Design the hand knob that locks an angle finder. Datum: the top of a dry, fixed steel plate, 32.6 mm across, on which it presses.

- The shaft has an M6 thread, pitch 1 mm, from 1.0 to 7.3 mm above the plate. A stop screw on its end has a head 8 mm across and 1.8 mm high.
- A twist of 1 N m must press with 350 to 600 N. Less won't hold the arms; more moves a sensor too far. The thread uses about 0.8 mm of torque arm. Friction of plastic on the plate is 0.25, perhaps 0.4.
- Half a turn back, the knob must stop, clear of the plate.
- Push keys begin 19.6 mm from the axis and stand 1 mm above the plate.
- The knob may reach 13 mm above the plate when open.

The stop screw is fitted last and should then be hidden. 20,000 a year, for workshop hands.

The clamp force is set by the thrust face. It is 13 mm across round a 6.3 mm hole, with a mean friction radius of 5.0 mm. At 0.25 that costs 1.25 mm of torque arm; with the thread's 0.8 mm, 1 N m gives about 490 N. At 0.4 it still gives about 355 N.

The knob is ABS, moulded round a standard M6 steel nut, since a plastic thread would wear. The nut's underside is 1.6 mm above the plate when locked, so the plastic below it is only compressed, at about 9 MPa under the nut. Its top is then at 6.8 mm and meets the stop screw after 0.5 mm, which is half a turn.

Across its 84 ribs the knob measures 34.1 mm. That takes 59 N at the rim for 1 N m, and leaves 2.5 mm to the keys. It is hollow, with walls near 1.5 mm, to mould evenly; only the hub is thicker, up to 2.4 mm beside the nut's flats and 2.9 mm above the nut, and any sink there lies in the hollow or under the cover. A well clears the screw's head, and a 20.2 mm recess takes a cover.

CAD program (CadQuery, mm):

```python
"""Knob. Z = 0 is the underside of its rim, 0.4 mm above the plate when locked."""

from math import cos, radians, tan
import cadquery as cq

DRAFT = 1
THREAD_D = 6
STOP_HEAD_D = 8
WALL = 1.5
SHAFT_HOLE_D = THREAD_D + 0.3
KNOB_R, KNOB_EDGE_R, GRIP_RIBS, GRIP_H, GRIP_R, CAP_D = 16.7, 3, 84, 6, 0.45, 20
KNOB_H, KNOB_HUB_R, THRUST_R, KNOB_LIFT, CAP_T = 9.8, 7.3, 6.5, 0.4, 0.5
NUT_AF, NUT_H, NUT_Z = 10, 5.2, 1.2  # ISO 4032 M6, moulded in right above the thrust face


def nut_blank():
    flat, edge = NUT_AF / 2, tan(radians(30))
    hexagon = cq.Workplane("XY").polygon(6, NUT_AF / cos(radians(30))).extrude(NUT_H)
    return (
        cq.Workplane("XZ")
        .polyline([(0, 0), (flat - 0.1, 0), (flat + 0.9, edge), (flat + 0.9, NUT_H - edge), (flat - 0.1, NUT_H), (0, NUT_H)])
        .close()
        .revolve(360, (0, 0, 0), (0, 1, 0))
        .intersect(hexagon)
    )


lean, under_cap = tan(radians(DRAFT)), KNOB_H - CAP_T - WALL

hollow = (
    cq.Sketch()
    .polygon([
        (KNOB_HUB_R, 0), (KNOB_R - WALL, 0), (KNOB_R - WALL - (KNOB_H - WALL) * lean, KNOB_H - WALL), (CAP_D / 2 + 2.4, KNOB_H - WALL),
        (CAP_D / 2 + 1, under_cap), (KNOB_HUB_R + 0.15, under_cap), (KNOB_HUB_R, 0),
    ])
    .vertices(cq.selectors.NearestToPointSelector((KNOB_R, KNOB_H, 0)))
    .fillet(KNOB_EDGE_R - WALL)
    .reset()
    .vertices(cq.selectors.BoxSelector((0, under_cap - 0.1, -1), (KNOB_R, under_cap + 0.1, 1)))
    .fillet(0.8)
    .reset()
)
hollow_ring = cq.Workplane("XZ").placeSketch(hollow).revolve(360, (0, 0, 0), (0, 1, 0))

# only this face bears on the plate; its friction limits the clamp force, which moves the sensor
thrust_face = cq.Workplane("XY").circle(THRUST_R).extrude(-KNOB_LIFT)

ribs = (
    cq.Workplane("XY")
    .polarArray(KNOB_R - 0.1, 0, 360, GRIP_RIBS)
    .circle(GRIP_R)
    .extrude(GRIP_H, taper=DRAFT)
)

# well for the stop screw's head
well = (
    cq.Workplane("XY", origin=(0, 0, NUT_Z + NUT_H))
    .circle(STOP_HEAD_D / 2 + 0.4)
    .extrude(KNOB_H, taper=-3)
)

knob = (
    cq.Workplane("XY")
    .circle(KNOB_R)
    .extrude(KNOB_H, taper=DRAFT)
    .faces(">Z")
    .edges()
    .fillet(KNOB_EDGE_R)
    .cut(hollow_ring)
    .union(thrust_face)
    .union(ribs)
    .faces(">Z")
    .workplane(origin=(0, 0, 0))
    .cboreHole(SHAFT_HOLE_D, CAP_D + 0.2, CAP_T)
    .cut(nut_blank().translate((0, 0, NUT_Z)))
    .cut(well)
)

result = knob
```
